A technician seats and removes a server drive with this lever, which lies across the carrier's front.

Datum: middle of the bezel's lower rear edge; y forward, z up (mm).

- Pivot: 2.44 mm pin at (-33, 10.5), in a slot from z = 1.45 to 6.55 between two ears of 3.7 radius. A torsion spring, 3.8 across, surrounds it from z = 3.0 to 4.95; its leg presses the handle open at (-26.2, 15).
- Bay wall: face at x = -40.8, front edge at y = 13.1; window from y = 6.1 to 11.1, z = 1.4 to 5.0.
- Swinging 45°, it moves the carrier at least 4 in and out against 60 N, with 20 N by hand.
- Bezel face at y = 10.1. Eight vents, 3.9 wide at 4.65 pitch from x = -22.2, z = 1.1 to 5.6, must get air. Between the last two, at x = 8.0, a nose 0.75 wide, z = 1.15 to 5.45, stands out to y = 12.1 and centres the handle. A lip covers x = -23 to 5 above z = 6.55, to y = 14.5.
- A latch hook, tip at x = 13.8, rear face at y = 11.9, z = 1.35 to 3.9, holds it shut.
- 50 N at its end; height 8, front limit y = 21.
- 200,000 a year.

The end lies 47.5 mm from the pivot and the wall's face 7.8 mm, a ratio of 6.1. The 60 N then take at most 16 N by hand before friction.

A toe reaches 1.6 mm behind the wall's face and draws the carrier in by 5.8 mm. A heel beside it presses on the wall's front edge and pushes the carrier out by 4.9 mm.

Die-cast zinc forms toe, heel and ducts in one piece, with a single side core between toe and heel. The hub is slotted for the spring, so the 2.5 mm bore bears on the pin above and below it.

Four ducts each feed two vents. They leave a roof and a sill, at least 1.55 mm thick together and 6.2 mm deep. There 50 N gives at most about 173 MPa, against a yield of about 220 MPa, so this is the place to test.

The bar is low enough to pass under the lip. At its end, a pocket open to the front and below takes the hook, which catches on a wall 1.5 mm thick.

The part in CadQuery (millimetres):

```python
"""Handle."""

import math

import cadquery as cq

drive_w = 76
core_r = 0.5
bezel_h = 8
die_draft = 0.5
core_draft = 1.5
face_y = 10.1
lip_y = 14.5
front_y = 16.3
pivot, ear_r = (-33, 10.5), 3.7
hub_r = 3.6
vent_x = -22.2
vent_pitch = 4.65
vents = 8
vent_w = 3.9
pivot_hole = 2.5
gap, bar_z, cheek_z, cam_zs, bar_y = 0.4, 1.5, 0.05, (1.8, 4.6), 15
handle_front = [(pivot[0] - hub_r, pivot[1]), (-36.2, 13.9), (-36, lip_y), (-32.2, front_y), (14.5, front_y), (16.3, bar_y)]
handle_end = (14.3, face_y)
cheek_rear = [(5.3, 10.7), (1.8, bar_y), (-19.8, bar_y), (-23.5, 10.7), (-26.8, 10.7), (-30.4, 13.9)]
toe = [(-36.5, 7.5), (-42.4, 9.7), (-42.4, 11), (-39.8, 11.1)]
heel = [(-39.3, 13.9), (-41, 15.2), (-40.6, front_y)]
sill_x, duct_zs = -26.2, (0.85, 5.75)
coil_room = [(-35.3, 5), (-25.1, 5), (-25.4, bar_y), (-28, bar_y), (-32, 13), (-34.2, 12.5), (-35.1, 11.3)]
coil_room_zs, window_x, window_y, window_z = (2.65, 5.35), 13.1, 11.6, 1.15


def span(xs, ys):
    """The corners of a rectangle."""
    return [(xs[0], ys[0]), (xs[1], ys[0]), (xs[1], ys[1]), (xs[0], ys[1])]


def about(middle, width):
    return middle - width / 2, middle + width / 2


def inside(z):
    """Two heights, this far from the bezel's underside and top."""
    return z, bezel_h - z


def plan(corners):
    """An outline, as high as the bezel."""
    return cq.Workplane("XY").polyline(corners).close().extrude(bezel_h)


def pivot_disc(r):
    """A disc about the pivot, as high as the bezel."""
    return cq.Workplane("XY").center(*pivot).circle(r).extrude(bezel_h)


def slab(outline, zs, widest_y, angle):
    """An outline between two heights, which close in by a draft angle: toward the front if it is positive."""
    rear, front = [(y, (y - widest_y) * math.tan(math.radians(angle))) for y in (0, front_y + 1)]
    wedge = (
        cq.Workplane("YZ")
        .polyline([
            (rear[0], zs[0] + rear[1]),
            (front[0], zs[0] + front[1]),
            (front[0], zs[1] - front[1]),
            (rear[0], zs[1] - rear[1]),
        ])
        .close()
        .extrude(drive_w, both=True)
    )
    return outline.intersect(wedge)


def block(xs, ys, zs, taper=0, r=0):
    """A block that narrows from the first y to the second, toward the rear."""
    section = cq.Sketch().rect(xs[1] - xs[0], zs[1] - zs[0])
    if r:
        section = section.vertices().fillet(r)
    return (
        cq.Workplane("XZ", origin=(sum(xs) / 2, ys[0], sum(zs) / 2))
        .placeSketch(section)
        .extrude(ys[0] - ys[1], taper=taper)
    )


vent_xs = [vent_x + i * vent_pitch for i in range(vents)]


def handle_hollows():
    """Open to the front: four ducts, each before two of the bezel's vents, and the room for the latch hook, which is open below too."""
    hollows = block((window_x, window_x + 6), (front_y, window_y), (-1, bezel_h - window_z), core_draft)
    for x in vent_xs[::2]:
        hollows = hollows.union(
            block(about(x + vent_pitch / 2, vent_pitch + vent_w), (front_y, face_y), duct_zs, core_draft, core_r)
        )
    return hollows


drilled = True

bar = plan([*handle_front, handle_end, (pivot[0], face_y)]).union(pivot_disc(hub_r))
cheeks = (
    plan([*handle_front[1:], handle_end, *cheek_rear])
    .cut(plan(span(about(0, drive_w), (0, cheek_rear[0][1]))))
    .cut(pivot_disc(ear_r + gap))
)
cam = plan([(pivot[0], pivot[1] - hub_r), *toe, *heel, handle_front[3]])
sill = plan([(sill_x, face_y), handle_end, handle_front[-1], (sill_x, bar_y)])

handle = (
    slab(cam, cam_zs, pivot[1], -die_draft)
    .intersect(slab(cam, cam_zs, pivot[1], die_draft))
    .union(slab(bar, inside(bar_z), front_y, -core_draft))
    .union(slab(cheeks, inside(cheek_z), front_y, -2 * die_draft))
    .union(slab(sill, (cheek_z, bezel_h / 2), front_y, -2 * die_draft))
    .cut(slab(plan(coil_room), coil_room_zs, coil_room[0][1], core_draft))  # the bore bears above and below the coil
    .cut(handle_hollows())
)
if drilled:
    handle = handle.cut(pivot_disc(pivot_hole / 2))

result = handle
```
